The pane in a stove door must be pressed evenly on its soft edging, never on bare metal points. Please design what does that job on the rear of the pane.

From the pane's centre: the glass is 632 x 298 x 4 mm, with tape round its edge that adds 3 mm outwards and is squeezed to 2.25 mm on each face. The pocket in the casting is 640 x 306 mm. At each clamp, a pad on its wall stands 1 mm in and centres the taped pane; the pads are filed to suit. From its seat up to the land where the clamps lie is 9.5 mm. Twelve flat clamps reach 11 mm in from the pocket's edge, at x = ±90 and ±260 on the long sides and y = ±80 on the short ones. The visible opening of 611 x 271 mm must stay free. The place is hot, and sees smoke if the seal leaks. We build 1,500 doors a year.

The stack sets the thickness: 9.5 - 4 - 2 x 2.25 leaves 1 mm. With that, the clamps lie flat on the land and squeeze the tape by the intended amount.

Each part is an L, with a leg along one long side and one along a short side. Two of them close the ring, with a 0.5 mm gap where they meet. A one-piece ring would waste the sheet inside it, whereas Ls nest into each other.

The legs are 11 mm wide. Their outer edge follows the tape at 319 and 152 mm from the centre, and their inner edge lies at 308 and 141 mm. That is under the clamps' toes, yet outside the visible opening. The long leg ends 317 mm from the centre, 3 mm short of the pocket's edge.

A leg that ran to the edge would be too long. From the pads on one side to the wall on the other is 319 + 320 = 639 mm, which would be the part's own length, and the casting's draft adds only about 0.6 mm. At 300 °C the stainless steel grows 639 x 280 x (17 - 11) x 10^-6 = 1.1 mm more than the iron round it, so the leg would jam and bow; a pocket cast slightly short would not take it even cold. At 636 mm, the part keeps 3 mm free: 1.1 mm for that growth and 1.9 mm for the casting's tolerance. Each L is fitted with its short leg against the pads, so that it stays clear of the visible opening.

I choose stainless 304, because thin mild steel would scale here. It is laser-cut, with corners rounded to 3 mm so that they do not cut the tape.

The part in CadQuery (millimetres):

```python
"""Glass frame."""

import cadquery as cq

SHEET = 1
SEAM = 0.5
GLASS_W = 632
GLASS_H = 298
TAPE = 3
GLASS_GAP = 4
FRAME_W = 11
POCKET_W = GLASS_W + 2 * GLASS_GAP
END_PLAY = 3  # for the casting's tolerance, and the stainless steel's greater growth

x, y = GLASS_W / 2 + TAPE, GLASS_H / 2 + TAPE
end = FRAME_W + SEAM - y
frame = (
    cq.Workplane("XY")
    .polyline([
        (POCKET_W / 2 - END_PLAY, y),
        (-x, y),
        (-x, end),
        (FRAME_W - x, end),
        (FRAME_W - x, y - FRAME_W),
        (POCKET_W / 2 - END_PLAY, y - FRAME_W),
    ])
    .close()
    .extrude(SHEET)
    .edges("|Z")
    .fillet(TAPE)
)

result = frame
```
